In a small rover a terminal board, 40 mm long and 54 across, must sit 5 mm above a chassis plate that is mostly openings. The datum is the centre of a window in that plate, 24 long and 20.4 wide. Long slots run on both sides, from 19.8 to 30.3 out. The plate offers two 3.4 holes: 15 behind and 12.2 right, and 15 ahead and 12.2 left. Their M3 screws also carry a circuit board below. The terminal board's centre lies 1.7 behind and 1.7 left of the datum, with 2.7 holes 22.2 to each side of that centre. Its soldered pins reach 1.9 below it, in rows 7.6 and 13.2 ahead of and behind its centre. A screwdriver pushes on the terminals with about 20 N. Ten mounts are needed a year.

The terminal board's two screw holes come out over the slots, where there is no plate to screw into. The mount therefore starts from the two holes that do exist. Flat rings sit on them, joined by an arm 3.5 wide. A spine 5 wide and 3 high crosses the arm and carries a boss over each slot, with a 1.8 pilot for a small tapping screw.

Two bosses alone would let the board rock under the screwdriver. Four posts, 3 across, stand wholly on the solid strips between window and slots; the outer two reach 19.3 out, 0.5 short of the slots. They come up between the rows of pins, 10.4 from the board's centre line. Even if one post takes the whole 20 N, that is only 3 MPa.

The pins end 3.1 above the plate, so the M3 heads are sunk to 2, which keeps them 1.1 clear. PETG, printed flat with the bosses upright, needs no supports.

The model, in FreeCAD:

```python
"""Carrier mount. The origin lies on the plate's top face, 91.3 ahead of the window's centre; x points forward, y to the left."""

import math

import FreeCAD as App
import Part
from FreeCAD import Vector

M3_CLEAR = 3.4
PILOT_22 = 1.8
SUNK_HEAD_D = 6.72  # ISO 10642, M3
CARRIER_AT = (-93, 1.7)
CARRIER_Z = 5
CARRIER_HOLE_Y = 22.2
MOUNT_T, MOUNT_RIB, MOUNT_SPINE, MOUNT_BOSS_D = 2.4, 3.5, (5, 3), 6
MOUNT_RING_D, MOUNT_HEAD_Z = 9, 2  # the sunk heads stay 1.1 under the terminals' pins
MOUNT_POST_D, MOUNT_POSTS = 3, [(-10.4, -17.8), (10.4, -13)]  # the right pair; they take the screwdriver's push
DRIVERS_X = (-91.3, -48.3)
DRIVER_HOLES = [(-15, 12.2), (15, -12.2)]
SIDES = (-1, 1)
DRIVER_SCREWS = [(x + u, -v) for x in DRIVERS_X for u, v in DRIVER_HOLES]
CARRIER_SCREWS = [(CARRIER_AT[0], CARRIER_AT[1] + s * CARRIER_HOLE_Y) for s in SIDES]

rings = DRIVER_SCREWS[:2]
posts = [[(CARRIER_AT[0] + s * x, s * y) for x, y in MOUNT_POSTS] for s in (1, -1)]

start, end = [Vector(x, y, 0) for x, y in rings]
along = end - start
rib = Part.makeBox(along.Length, MOUNT_RIB, MOUNT_T, Vector(0, -MOUNT_RIB / 2, 0))
rib.Placement = App.Placement(start, App.Rotation(Vector(0, 0, 1), math.degrees(math.atan2(along.y, along.x))))

solids = [Part.makeCylinder(MOUNT_RING_D / 2, MOUNT_T, Vector(x, y, 0)) for x, y in rings]
for ring, pair in zip(rings, posts):  # a web from each ring to its posts
    corners = [Vector(x, y, 0) for x, y in (ring, *pair, ring)]
    web = Part.Face(Part.makePolygon(corners)).makeOffset2D(MOUNT_POST_D / 2 + 0.5)
    solids.append(web.extrude(Vector(0, 0, MOUNT_T)))
for x, y in posts[0] + posts[1]:
    solids.append(Part.makeCylinder(MOUNT_POST_D / 2, CARRIER_Z, Vector(x, y, 0)))
solids.append(Part.makeBox(
    MOUNT_SPINE[0], 2 * CARRIER_HOLE_Y, MOUNT_SPINE[1],
    Vector(CARRIER_AT[0] - MOUNT_SPINE[0] / 2, CARRIER_AT[1] - CARRIER_HOLE_Y, 0)))

holes = []
for x, y in CARRIER_SCREWS:
    solids.append(Part.makeCylinder(MOUNT_BOSS_D / 2, CARRIER_Z, Vector(x, y, 0)))
    holes.append(Part.makeCylinder(PILOT_22 / 2, CARRIER_Z + 2, Vector(x, y, -1)))
head_r = SUNK_HEAD_D / 2
for x, y in rings:
    holes.append(Part.makeCylinder(M3_CLEAR / 2, MOUNT_T, Vector(x, y, MOUNT_HEAD_Z - MOUNT_T)))
    holes.append(Part.makeCone(0, head_r, head_r, Vector(x, y, MOUNT_HEAD_Z - head_r)))
    holes.append(Part.makeCylinder(head_r, MOUNT_T, Vector(x, y, MOUNT_HEAD_Z)))

mount = rib.multiFuse(solids).removeSplitter()
for hole in holes:
    mount = mount.cut(hole)

result = mount.removeSplitter()
Part.show(result)
```
